- Cross axle for the two steered rear wheels of a hand-steered lifting machine.
- Datum: the kingpin axis. The kingpin is 70 mm in diameter, with a 40 mm reamed cross bore that grips the axle.
- On each side a hub turns on two 6206 ball bearings, 30 mm bore and 16 mm wide. Their outermost faces lie 115 and 185 mm from the datum.
- Each wheel's middle plane is at 150 mm.
- A 40 mm cap with an M10 x 25 countersunk screw closes each end and keeps the hub on.
- On rough ground one wheel may carry the whole rear load, about 10 kN, with a side force of 5 kN at the ground, 226 mm below the axle.
- Wet and muddy; 200 a year.

With the side force, the stress is highest at the inner bearing's shoulder: 10 kN x 35 mm + 5 kN x 226 mm = 1.48 kN m. The seat is 30 mm thick, so the stress is 1,480,000 / 2,650 = 558 MPa. That calls for 42CrMo4 rather than plain steel, and leaves little in hand.

In a sharp inner corner at that shoulder the stress peaks far above 558 MPa, and a crack can start there. So the corner has a 1 mm radius, the most that the bearing's edge clears. The step at each face of the kingpin has the same: it sees (10 kN x 115 mm + 5 kN x 226 mm) / 4,580 mm³ = 498 MPa. The chamfers are only 0.5 mm, which leaves the bearing 1.5 mm of flat shoulder beside the radius.

Even with the radius, the peaks are about 2 x 558 = 1,120 MPa at the shoulder and 2.2 x 498 = 1,100 MPa at the kingpin, above the steel's yield of about 650 MPa. A single such load only makes the skin of the corner give, but if it comes often, a crack can still start there. On level ground, with 5 kN on each wheel, the highest peak is 2.2 x 5 kN x 115 mm / 4,580 mm³ = 276 MPa, which the steel bears for good.

The 6206 bearings are too weak for this load. Their middles lie 54 mm apart, so the outer one takes (10 kN x 27 mm + 5 kN x 226 mm) / 54 mm = 25.9 kN, and its static rating is 11.2 kN. Sealed spherical roller bearings of 30 x 62 x 25 mm, rated at about 60 kN, take their place. Their middles lie 45 mm apart, so the outer one takes (10 kN x 22.5 mm + 5 kN x 226 mm) / 45 mm = 30.1 kN. The side force adds 2.2 x 5 kN, which makes 41 kN.

These bearings fit the same axle, but the hub's designer is asked to make its seats 25 mm deep instead of 16. Their inner rings are only about 37 mm across, so a 1 mm steel washer, 36 mm across, goes under each 40 mm cap and keeps it off the seal.

It is turned from 42 mm bar, 370 mm long and the same from both ends. The middle 70 mm is 40.05 mm in diameter, for a press fit in the bore. The arms are 36 mm, so they pass freely through the bore before the middle starts to grip.

At 115 mm each arm steps down to 30 mm. The shoulder stops the inner bearing, and the seat runs out to 185 mm, level with the outer bearing's face. An M10 thread 22 mm deep in each end takes the cap's screw.

The part in CadQuery (millimetres):

```python
"""Rear axle, along z from one end; the kingpin's axis crosses it at z = 185."""

import cadquery as cq

REAR_HUB_Y = 115
REAR_HUB_L = 70
WHEEL_BEARING = (30, 62, 25)  # sealed spherical roller bearing
KINGPIN_D = 70
AXLE_D = 40
ROOT_R = 1  # in the corners at the shoulders and the kingpin's faces: the most that the bearing's edge clears
PITCH = {3: 0.5, 5: 0.8, 6: 1, 8: 1.25, 10: 1.5, 12: 1.75, 16: 2}


def revolved(*points):
    """A body of revolution about z, from corners (r, z)."""
    return cq.Workplane("XZ").polyline(points).close().revolve(360, (0, 0, 0), (0, 1, 0))


def tapped(d, depth):
    """A blind thread below z = 0, drilled three pitches deeper."""
    core, end = (d - PITCH[d]) / 2, depth + 3 * PITCH[d]
    return revolved((0, 0), (d / 2, 0), (d / 2, -depth), (core, -depth), (core, -end), (0, -end - 0.6 * core))


AXLE_END = REAR_HUB_Y + REAR_HUB_L
EDGE = 0.5  # the small chamfers leave the bearing a flat to stand on

hub_r = WHEEL_BEARING[0] / 2
arm_r = (AXLE_D - 4) / 2
seat_r = (AXLE_D + 0.05) / 2  # pressed into the kingpin
seat_z = AXLE_END - KINGPIN_D / 2

half = [
    (0, 0),
    (hub_r - EDGE, 0),
    (hub_r, EDGE),
    (hub_r, REAR_HUB_L),
    (arm_r - EDGE, REAR_HUB_L),
    (arm_r, REAR_HUB_L + EDGE),
    (arm_r, seat_z),
    (seat_r - EDGE, seat_z),
    (seat_r, seat_z + EDGE),
]
axle = revolved(*half, *[(r, 2 * AXLE_END - z) for r, z in reversed(half)])


def is_root(edge):
    """Whether an edge is an inner corner at a shoulder or a face of the kingpin."""
    if edge.geomType() != "CIRCLE":
        return False
    z = AXLE_END - abs(edge.Center().z - AXLE_END)
    return (round(edge.radius(), 3), round(z, 3)) in [(hub_r, REAR_HUB_L), (arm_r, seat_z)]


axle = axle.edges().filter(is_root).fillet(ROOT_R)

thread = tapped(10, 22)
result = (
    axle
    .cut(thread.translate((0, 0, 2 * AXLE_END)))
    .cut(thread.rotate((0, 0, 0), (1, 0, 0), 180))
)
```
